A ring is bonded into the end of a robot arm's hollow link so that a joint drive can be screwed in and taken out again; the arm has five, so 500 are needed a year. Measured from the joint plane, the drive's pilot is 57.88 mm in diameter and 7.6 mm long, with six M3 threads pointing outward at 4.3 mm, and half of a 2.62 mm seal cord of 55.3 mm bore lies at the plane itself. Behind the pilot the drive runs on into the link, up to 54 mm in diameter. The link ends at 8.8 mm and is bored 57.6 mm to a depth of 17.5 mm; a band clips round the ring at 64 mm diameter, and the joint passes 6.8 N m of torque in a damp place.

Everything here is concentric, so the ring is turned from 6061-T6 and its six holes are drilled afterwards. This alloy resists damp without a coating.

The bore is 58 mm, which lets the pilot slide in with 0.12 mm of play, and a step at 7.6 mm stops it. At the joint plane the bore opens to 60 mm to take the seal.

The flange is 3 mm thick over the pilot, enough for a countersunk M3 head sunk 0.5 mm below the surface, so the band passes over it. Behind the flange a sleeve of 57.4 mm enters the link for 8.2 mm, with 0.1 mm round it for adhesive. Where the link holds it all round, that gives about 1,480 mm² of bond. A torque of 6.8 N m puts 237 N on it, or 0.16 MPa. The sleeve's wall is 1.4 mm, and its 54.6 mm bore clears the drive by 0.3 mm all round.

The part in CadQuery (millimetres):

```python
"""Small connecting ring."""

import cadquery as cq

CLEAR = 3.2  # ISO 273, fine
SUNK_HEAD = 2.24  # ISO 10642: head diameter over thread diameter
LEAD_IN = 0.3
SPLIT = 0.3
SEAL_GLAND = 2.35
SEAL_ROOM = 1.5

ring_od, ring_len = 64, 8.8
pilot, pilot_len = 58, 7.6
seal = 55.3
sleeve, sleeve_bore, sleeve_end = 57.4, 54.6, 17
row_z, row_n, row_m, row_sink = 4.3, 6, 3, 0.5

# The half section (r, z), with a lead-in on every outer corner
ring_r, sleeve_r, bore_r = ring_od / 2, sleeve / 2, sleeve_bore / 2
pilot_r, gland_r = pilot / 2, seal / 2 + SEAL_GLAND
profile = [
    (ring_r - LEAD_IN, SPLIT),
    (ring_r, SPLIT + LEAD_IN),
    (ring_r, ring_len - LEAD_IN),
    (ring_r - LEAD_IN, ring_len),
    (sleeve_r, ring_len),
    (sleeve_r, sleeve_end - LEAD_IN),
    (sleeve_r - LEAD_IN, sleeve_end),
    (bore_r + LEAD_IN, sleeve_end),
    (bore_r, sleeve_end - LEAD_IN),
    (bore_r, pilot_len + LEAD_IN),
    (bore_r + LEAD_IN, pilot_len),
    (pilot_r, pilot_len),
    (pilot_r, SEAL_ROOM + LEAD_IN),
    (pilot_r + LEAD_IN, SEAL_ROOM),
    (gland_r, SEAL_ROOM),
    (gland_r, SPLIT + LEAD_IN),
    (gland_r + LEAD_IN, SPLIT),
]
ring = cq.Workplane("XZ").polyline(profile).close().revolve(360, (0, 0), (0, 1))

# A clearance hole for a countersunk screw whose head lies row_sink under the face
r, mouth, depth = CLEAR / 2, SUNK_HEAD * row_m / 2 + row_sink, 6
sunk = (
    cq.Workplane("XZ", origin=(ring_r, 0, row_z))
    .polyline([(0.1, 0), (0.1, mouth + 0.1), (r - mouth, r), (-depth, r), (-depth, 0)])
    .close()
    .revolve(360, (0, 0), (1, 0))
)
for k in range(row_n):
    ring = ring.cut(sunk.rotate((0, 0, 0), (0, 0, 1), k * 360 / row_n))

result = ring
```
